A ukulele's back is only 2 mm thick, too thin to glue to the edge of a side, so a strip inside the rim widens the seat. This is the outer of two strips laminated together, for the right half. It lies against the side's inner face, 2 mm inside the body's outline, whose tightest outward curve has a radius of 44 mm. Beside the back it also meets the edge binding, flush with the side. The back's underside is 2 mm below its outer face, arched across to a radius of about 3660 mm, and falls 1.8 degrees toward the neck. Three braces, 5 mm wide and 3 mm high at their ends, pass through to the side at 93, 171 and 249 mm from the tail. Blocks reach 25 mm from the centre line at both ends. Indoor air; 60 are needed yearly.

The strip must bend to the rim and still give a wide seat together with its partner. I use mahogany, 2 mm thick. At the tightest curve its middle has a radius of 41 mm, so it strains 2.4%; bending the full laminated thickness at once would double that.

It is 10 mm high at the body's widest place and up to 0.6 mm more where the arch stands above a straight line. The edge toward the back is shaped to the arch, because the back is glued down on it. The other edge touches nothing, so it is a single plane, on which the piece can stand for routing.

Three notches, 5.1 mm wide and 3 mm deep, let the brace ends through with a thin glue line. They are cut after bending, since a notched strip would kink there. The strip stops about 0.4 mm short of the tail block and a glue line short of the neck block.

The model, in FreeCAD:

```python
"""Back lining right."""

from math import copysign, cos, radians, sin
import FreeCAD as App
import Part
from FreeCAD import Vector

rim_path = [(4, 155, 20), (4, 106, 102), (62, 42, -61), (15, 44, 74), (4, 75, 45)]  # tail to neck: straight, radius, turn
tail_depth, back_slope, back_arch, chord_slope = 87, 1.8, 3660, 1
plate_t = 2
side_t = 2
ply_t, lining_h = 2, 10  # each lining is two plies, bent singly and laminated in the rim
block_w = 50
neck_block_t = 25
tail_block_t = 15
brace_w = 5
brace_end_h = 3
glue = 0.05  # glue line


def rim(inset):
    """The right half of the body's outline from tail to neck, so far inside the outer face."""
    x, y, heading = 0, inset, 0
    edges = []
    for straight, radius, turn in rim_path:
        start = Vector(x, y, 0)
        x, y = x + straight * cos(heading), y + straight * sin(heading)
        bend = Vector(x, y, 0)
        edges.append(Part.makeLine(start, bend))
        r = copysign(radius, turn) - inset  # negative for a turn to the right
        cx, cy = x - r * sin(heading), y + r * cos(heading)
        middle, heading = heading + radians(turn) / 2, heading + radians(turn)
        x, y = cx + r * sin(heading), cy - r * cos(heading)
        through = Vector(cx + r * sin(middle), cy - r * cos(middle), 0)
        edges.append(Part.Arc(bend, through, Vector(x, y, 0)).toShape())
    edges.append(Part.makeLine(Vector(x, y, 0), Vector(0, y, 0)))
    return edges


body_length = rim(0)[-1].Vertexes[-1].Y
back_plane = App.Placement(Vector(0, 0, tail_depth), App.Rotation(Vector(1, 0, 0), -back_slope))
bay_start = side_t + tail_block_t + 0.5  # three back braces divide the room between the blocks evenly
bay = (body_length - side_t - neck_block_t - 0.5 - bay_start + brace_w) / 4
notch_w = brace_w + 2 * glue
back_brace_y = [bay_start + k * bay - brace_w / 2 for k in (1, 2, 3)]
outer_ply = (side_t, ply_t, block_w / 2 + 0.5, block_w / 2 + glue)


def under_back(depth):
    """All that lies more than this depth under the back's arched face."""
    arch = Part.makeCylinder(back_arch - depth, 400)
    arch.Placement = back_plane * App.Placement(Vector(0, -20, -back_arch), App.Rotation(Vector(1, 0, 0), -90))
    return arch


def back_chord(depth):
    """A plane so deep under the back at the seam and at the widest point: the straight edges of side, binding and lining."""
    return back_plane * App.Placement(Vector(0, 0, -depth), App.Rotation(Vector(0, 1, 0), chord_slope))


def half_body(inset, height):
    """The right half of the body as a block, so far inside the outer face."""
    edges = rim(inset)
    seam = Part.makeLine(edges[-1].Vertexes[-1].Point, Vector(0, inset, 0))
    return Part.Face(Part.Wire(edges + [seam])).extrude(Vector(0, 0, height))


def point_along(edges, distance):
    """The point and the direction of travel at a distance along a chain of edges."""
    for edge in edges:
        if distance <= edge.Length:
            break
        distance -= edge.Length
    parameter = edge.getParameterByLength(distance)
    return edge.valueAt(parameter), edge.tangentAt(parameter)


def strip(run, height):
    """A strip that follows the right half of the rim up to a height."""
    inset, thickness, tail_gap, neck_gap = run
    bent = half_body(inset, height).cut(half_body(inset + thickness, height))
    middle = rim(inset + thickness / 2)
    length = sum(edge.Length for edge in middle)
    # clear the room of the tail and neck blocks
    for distance, way in ((tail_gap, -1), (length - neck_gap, 1)):
        point, tangent = point_along(middle, distance)
        room = Part.makeBox(block_w, 20, height, Vector(0, -10, 0))
        room.Placement = App.Placement(point, App.Rotation(Vector(1, 0, 0), tangent * way))
        bent = bent.cut(room)
    return bent


def notches(brace_ys, depth):
    """Room for the brace ends, right across the body."""
    room = Part.makeCompound(
        [Part.makeBox(400, notch_w, 2 * depth, Vector(-200, y - notch_w / 2, -depth)) for y in brace_ys]
    )
    room.Placement = back_plane
    return room.cut(under_back(plate_t + brace_end_h))


def make_back_lining(ply):
    below = Part.makeBox(400, 800, tail_depth, Vector(-200, -400, -tail_depth))
    below.Placement = back_chord(plate_t + lining_h)
    return (
        strip(ply, tail_depth)
        .common(under_back(plate_t))
        .cut(below)
        .cut(notches(back_brace_y, lining_h))
        .removeSplitter()
    )


back_lining = make_back_lining(outer_ply)

result = back_lining
Part.show(result)
```
